- Function: drives the output gear of a hobby servo.
- Output gear: brass, 33 teeth, module 0.5, 20 degrees, profile shift -0.4, 17.1 mm over the tips, face 5 mm, centres 11 mm. The moulded case may close them by 0.08 mm.
- Runs on a fixed, hardened 1.99 mm pin between two thrust faces 7.6 mm apart. The output gear's face starts 0.05 mm above the lower one.
- It is driven by a steel wheel, 2 mm thick with a 4.5 mm bore, pressed on at its upper end, 5.45 mm above the lower thrust face.
- 0.47 N m at stall, with frequent reversals; 240 rpm; greased.
- Quantity: 60,000 a year.

On 11 mm centres a 33-tooth wheel leaves 11 teeth. Each meets the wheel three times as often as a wheel tooth does, and the tooth force at stall is 0.47 / 0.00275 = 171 N. So the pinion gets the harder material, heat-treated 42CrMo4, phosphated to hold its grease.

It is made in one piece with a 4.54 mm spigot for the driving wheel. The roots are 4.55 mm across, so the hob runs out just above the spigot. The 0.04 mm press is my main concern, since it carries the whole 0.47 N m; the spigot is turned to h7 to keep the least interference up. The press also closes the 2 mm bore inside the wheel by about 0.016 mm, and the pin has only 0.01 mm of play. Left like that the pinion would bind, so I have its bore sized last: it is reamed to 2 H7 again, and washed, once the wheel is on, which restores the play.

A shift of 0.3 module and teeth thinned by 0.05 mm give the mesh room on moulded centres, with 0.17 mm between roots and wheel tips. I thin the steel teeth rather than the brass, which needs its full section. Teeth 5.4 mm long cover the 5 mm face.

The part in CadQuery (millimetres):

```python
"""Third pinion, drawn upside down: z = 0 is its upper end in the servo, where the spigot is."""

import math
import cadquery as cq

PRESSURE_ANGLE, SHIFT, BACKLASH = 20, 0.4, 0.015  # a gear is thinned by BACKLASH; with pins and journals the output has 1.2 deg
MOTOR_PINION, FIRST_WHEEL = (0.3, 9, 0.35), (0.3, 49, -0.5)
FIRST_PINION, SECOND_WHEEL = (0.3, 12, 0.35), (0.3, 49, -SHIFT)
SECOND_PINION, THIRD_WHEEL = FIRST_PINION, SECOND_WHEEL
THIRD_PINION = (0.5, 11, 0.3)
ROOT_ROUND = 0.2  # of a module: the height of the round that the hob leaves at the root
TOPPED = {MOTOR_PINION: 0.01}  # turned under size, so that the tips keep a land
THINNED = dict.fromkeys((FIRST_WHEEL, FIRST_PINION, SECOND_WHEEL, SECOND_PINION, THIRD_WHEEL), 0.035)  # in place of BACKLASH, so that the fine stages run free on moulded centres
THINNED[THIRD_PINION] = 0.05  # with its lesser shift the output mesh has 0.1 of backlash, and the brass teeth stay full


def tip_d(gear):
    module, teeth, shift = gear
    return module * (teeth + 2 + 2 * shift) - TOPPED.get(gear, 0)


def thinning(gear):
    return THINNED.get(gear, BACKLASH)


THIRD_Z, THIRD_FACE = 32, 2
OUTPUT_Z = 26.6
LARGE_HUB = 4.5
PRESS = 0.04
HUB_PROUD = 0.05
PIN_BORE = 2  # sized last: reamed to H7 again, and washed, once the wheel is pressed on
EDGE = 0.1
THIRD_FOOT = OUTPUT_Z


def teeth(gear, z):
    """The section of an involute gear at height z, with a tooth on +x."""
    module, count, shift = gear
    alpha, pitch = math.radians(PRESSURE_ANGLE), module * count / 2
    base, root, tip = pitch * math.cos(alpha), pitch + module * (shift - 1.25), tip_d(gear) / 2
    thickness = module * (math.pi / 2 + 2 * shift * math.tan(alpha)) - thinning(gear)

    def half_angle(radius):
        roll = math.acos(min(base / radius, 1))
        return thickness / (2 * pitch) + math.tan(alpha) - alpha - math.tan(roll) + roll

    def point(radius, turn):
        return radius * math.cos(turn), radius * math.sin(turn)

    foot = root + ROOT_ROUND * module
    flank = max(base, (foot + tip) / 2)
    step = 2 * math.pi / count
    section = cq.Workplane("XY", origin=(0, 0, z)).moveTo(*point(foot, -half_angle(foot)))
    for middle in (k * step for k in range(count)):
        section = (
            section
            .threePointArc(point(flank, middle - half_angle(flank)), point(tip, middle - half_angle(tip)))
            .threePointArc(point(tip, middle), point(tip, middle + half_angle(tip)))
            .threePointArc(point(flank, middle + half_angle(flank)), point(foot, middle + half_angle(foot)))
            .threePointArc(point(root, middle + step / 2), point(foot, middle + step - half_angle(foot)))
        )
    return section.close()


def bored(diameter, length):
    """A through bore from z = 0, chamfered at both mouths."""
    radius = diameter / 2
    return (
        cq.Workplane("XZ")
        .polyline([(0, 0), (radius + EDGE, 0), (radius, EDGE), (radius, length - EDGE), (radius + EDGE, length), (0, length)])
        .close()
        .revolve(360, (0, 0, 0), (0, 1, 0))
    )


def spigot_pinion(gear, face, hub, hub_length):
    """A pinion on top of the spigot that is pressed into its wheel."""
    return (
        cq.Workplane("XY")
        .circle((hub + PRESS) / 2)
        .extrude(hub_length)
        .faces("<Z")
        .edges()
        .chamfer(EDGE)
        .union(teeth(gear, hub_length).extrude(face))
        .cut(bored(PIN_BORE, hub_length + face))
    )


THIRD_PINION_SIZES = THIRD_PINION, THIRD_Z - THIRD_FOOT, LARGE_HUB, THIRD_FACE + HUB_PROUD

result = spigot_pinion(*THIRD_PINION_SIZES)
```
